- The user turns this by hand to slacken or lock the tilt of a desk fan, with up to 1 N m and no tools.
- It carries a blind brass M5 insert, 15 mm long. From the bearing end, the insert is a hexagon 8 mm across flats for 10 mm, with a 7 mm round groove from 4 to 6 mm, then 7 mm round to its end.
- The insert's end face presses on a steel shim 10 mm wide. Nothing softer may take that thrust.
- The fan's base slopes away below. Free radius about the axis is 10 mm at the bearing face and 22 mm from 8 mm further out.
- Indoor use; it is touched daily and must have no sharp edges.
- 50,000 a year.

Fingers need a lever, so the knob has a flat wing of 35 mm span over its rounded tips. At 1 N m each tip sees 1 / 0.035 = 29 N. The wing fans outward, narrow near the base and widest at the far end, where there is room.

The body is ABS, moulded round the insert. The hexagon takes the torque and the groove keeps the plastic from pulling off. The hub is 14.5 mm across at the bearing end, which leaves 2.6 mm of plastic over the hexagon's corners, and 2.1 mm at the end face itself, where the rim is rounded. Above the collar it narrows, and 2.1 mm is left where the hexagon ends. The wing is 3.6 mm thick, thin enough to cool without deep sink marks.

The mould parts in the wing's plane. The wing's edges have 5° of draft, and a slide holds the insert on a pin. The insert stands 0.3 mm proud of the plastic, so brass and not ABS meets the shim. The domed end closes over the blind insert.

Rounding the wing's two tips in outline alone would leave sharp edges under the fingers. So the edges round both faces of the wing, the collar's rim and the hub's rim at the bearing end have a radius of 0.5 mm.

The part in FreeCAD (millimetres):

```python
"""Wing knob. Z runs outward from the plastic's end face; the insert's bearing face is at z = -0.3."""

import math

import FreeCAD as App
import Part
from FreeCAD import Vector

M5_AF = 8
KNOB_D, KNOB_COLLAR, KNOB_L = 14.5, 7.5, 18.5
INSERT_D = 7
INSERT_L = 15
INSERT_HEX_L = 10
INSERT_PROUD = 0.3
WING_SPAN = 36
WING_L = 25
WING_T = 3.6
EDGE_R = 0.5  # on every edge that fingers meet


def insert_body():
    """The hexagon takes the knob's torque, and the groove keeps the plastic on."""
    corner_r = M5_AF / 2 / math.cos(math.pi / 6)
    corners = [
        Vector(corner_r * math.cos(i * math.pi / 3), corner_r * math.sin(i * math.pi / 3), 0)
        for i in range(6)
    ]
    hexagon = Part.Face(Part.makePolygon(corners + corners[:1])).extrude(
        Vector(0, 0, 0.4 * INSERT_HEX_L)
    )
    return Part.makeCylinder(INSERT_D / 2, INSERT_L).multiFuse(
        [hexagon, hexagon.translated(Vector(0, 0, 0.6 * INSERT_HEX_L))]
    )


r = KNOB_D / 2
outline = Part.makePolygon([
    Vector(0, 0, KNOB_L),
    Vector(0, 0, 0),
    Vector(r, 0, 0),
    Vector(r, 0, KNOB_COLLAR / 2),
    Vector(r + 0.8, 0, KNOB_COLLAR),
    Vector(r - 0.3, 0, KNOB_COLLAR + 0.6),
])
dome = Part.BezierCurve()
dome.setPoles([
    Vector(r - 0.3, 0, KNOB_COLLAR + 0.6),
    Vector(r - 1, 0, KNOB_L - 3),
    Vector(r / 2, 0, KNOB_L),
    Vector(0, 0, KNOB_L),
])
knob = Part.Face(Part.Wire(outline.Edges + [dome.toShape()])).revolve(
    Vector(0, 0, 0), Vector(0, 0, 1), 360
)
# the rim at the bearing end and the collar's rim, the widest
rims = [
    e for e in knob.Edges
    if len(e.Vertexes) == 1
    and min(abs(e.Vertexes[0].Z), abs(e.Vertexes[0].Z - KNOB_COLLAR)) < 1e-6
]
knob = knob.makeFillet(EDGE_R, rims)

tip = Vector(WING_SPAN / 2, 0, WING_L - 4)
foot = Vector(r - 1, 0, KNOB_COLLAR / 2)
TIP_R = 1

# the wing's end is an arc through both tips and (0, WING_L)
rise = WING_L - tip.z
end_r = (tip.x ** 2 + rise ** 2) / (2 * rise)
end_centre = Vector(0, 0, WING_L - end_r)

# centre of the tip's rounding, tangent to the wing's side and to its end
along = (tip - foot).normalize()
inward = Vector(-along.z, 0, along.x)
start = foot + inward * TIP_R
q = start - end_centre
b = q.dot(along)
tip_centre = start + along * (math.sqrt(b ** 2 - q.dot(q) + (end_r - TIP_R) ** 2) - b)
outward = (tip_centre - end_centre).normalize()
middle = (outward - inward).normalize()


def wing_section(y, inset):
    """Outline of the wings at the given y, its sides and end drawn in by inset."""
    tip_r = TIP_R - inset
    right = [
        foot + inward * inset,
        tip_centre - inward * tip_r,
        tip_centre + middle * tip_r,
        tip_centre + outward * tip_r,
    ]
    a, b, c, d = [Vector(p.x, y, p.z) for p in right]
    a2, b2, c2, d2 = [Vector(-p.x, y, p.z) for p in right]
    return Part.Wire([
        Part.LineSegment(a, b).toShape(),
        Part.Arc(b, c, d).toShape(),
        Part.Arc(d, Vector(0, y, WING_L - inset), d2).toShape(),
        Part.Arc(d2, c2, b2).toShape(),
        Part.LineSegment(b2, a2).toShape(),
        Part.LineSegment(a2, a).toShape(),
    ])


draft = WING_T / 2 * math.tan(math.radians(5))
wings = Part.makeLoft(
    [
        wing_section(-WING_T / 2, draft),
        wing_section(0, 0),
        wing_section(WING_T / 2, draft),
    ],
    True,  # solid
    True,  # ruled
)
wing_edges = [
    e
    for f in wings.Faces
    if abs(abs(f.CenterOfMass.y) - WING_T / 2) < 1e-5
    for e in f.Edges
]
wings = wings.makeFillet(EDGE_R, wing_edges)

knob = knob.fuse(wings).cut(insert_body().translated(Vector(0, 0, -INSERT_PROUD)))  # moulded in

result = knob.removeSplitter()
Part.show(result)
```
